Gas dragged round by a stack of disks shakes the head arms downstream. We want a fixed part that slows it just before it gets there.

Take heights from the part's seat on the base, a 5 mm round pad with an M2 hole, 55 mm from the spindle axis. The disks are 95 mm across, 0.5 mm thick and 2.0 mm apart. The outermost has its mid-plane 13.75 mm above the seat; the eighth has its upper face level with the seat, and two more lie deeper. A wall round the disks, from radius 48.3 to 51 mm at its foot, has a radial slot in line with the hole. The slot is 2.1 mm wide at its floor, 1 mm below the seat, and each side opens by 1.5° toward the cover. The cover is 15.7 mm up, and the screw head takes 0.5 mm.

The part goes in after the disks, with 5.5 mm of free travel outward. Rims run at 36 m/s in thin helium, so each gap's gas load is under 1 mN. Case temperature reaches 60 °C. Yearly need: 5 million.

With under 1 mN on each fin, strength is no issue. Clearance to the disks is, so I use PBT with 30% glass, which is stiff and keeps its size when warm.

Seven fins reach between the first eight disks. Each is 0.8 mm thick in a 1.5 mm gap, 0.35 mm free on each side. They overlap the disks by 5 mm, which the 5.5 mm of travel allows to slide in past the rims. The two deepest gaps go without, because they lie below the seat.

The fins grow from a 2 mm web that fits the wall's slot with 0.08 mm a side at the seat, and 0.43 mm at the web's top, since the slot widens toward the cover. The slot fixes the angle at the web's foot, so one screw is enough. It runs through a 5 mm post, 14.8 mm tall, which leaves 0.4 mm between screw head and cover.

The mould parts along the middle of the fins, which narrow from 2.0 to 1.2 mm toward their tips. A pin from each end forms the post's long hole.

The part in FreeCAD (millimetres):

```python
"""Spoiler. A comb that calms the gas ahead of the arms; its web is keyed in the wall round the disks.
z runs from the cover down to the seat, which is at z = 17; the screw hole is on the z axis, and the spindle axis at x = -55"""

import FreeCAD as App
import Part
from FreeCAD import Vector

HEIGHT = 26.1
BAY_Z = 18
WELL_R = 48.45
SCREW_HOLE = 2.3
DISKS = 10
DISK_T = 0.5
PITCH = 2
DISK_Z = 3
SPACER_T = PITCH - DISK_T
ARMS_Z = [DISK_Z - SPACER_T / 2 + k * PITCH for k in range(DISKS + 1)]
YOKE_T = 4
MAGNET_T = 2.5
MAGNET_GAP = 2.8
POST_L = 2 * MAGNET_T + MAGNET_GAP
YOKE_Z = BAY_Z - 2 * YOKE_T - POST_L
SPOILER_R = 55
SPOILER_D = 5
SPOILER_WEB = 2
SPOILER_SEAT_Z = 17

root = WELL_R - SPOILER_R
web_z = DISK_Z + DISK_T

spoiler = Part.makeCylinder(SPOILER_D / 2, SPOILER_SEAT_Z - YOKE_Z, Vector(0, 0, YOKE_Z))
web = Part.makeBox(
    -1.5 - root, SPOILER_WEB, SPOILER_SEAT_Z - web_z, Vector(root, -SPOILER_WEB / 2, web_z)
)

teeth = []
for z in ARMS_Z[1:8]:
    outline = Part.makePolygon([
        Vector(root - 6, 0.6, z - 0.4),
        Vector(root, SPOILER_WEB / 2, z - 0.4),
        Vector(root, -SPOILER_WEB / 2, z - 0.4),
        Vector(root - 6, -0.6, z - 0.4),
        Vector(root - 6, 0.6, z - 0.4),
    ])
    teeth.append(Part.Face(outline).extrude(Vector(0, 0, 0.8)))

spoiler = spoiler.multiFuse([web] + teeth)

result = spoiler.cut(Part.makeCylinder(SCREW_HOLE / 2, HEIGHT)).removeSplitter()
Part.show(result)
```
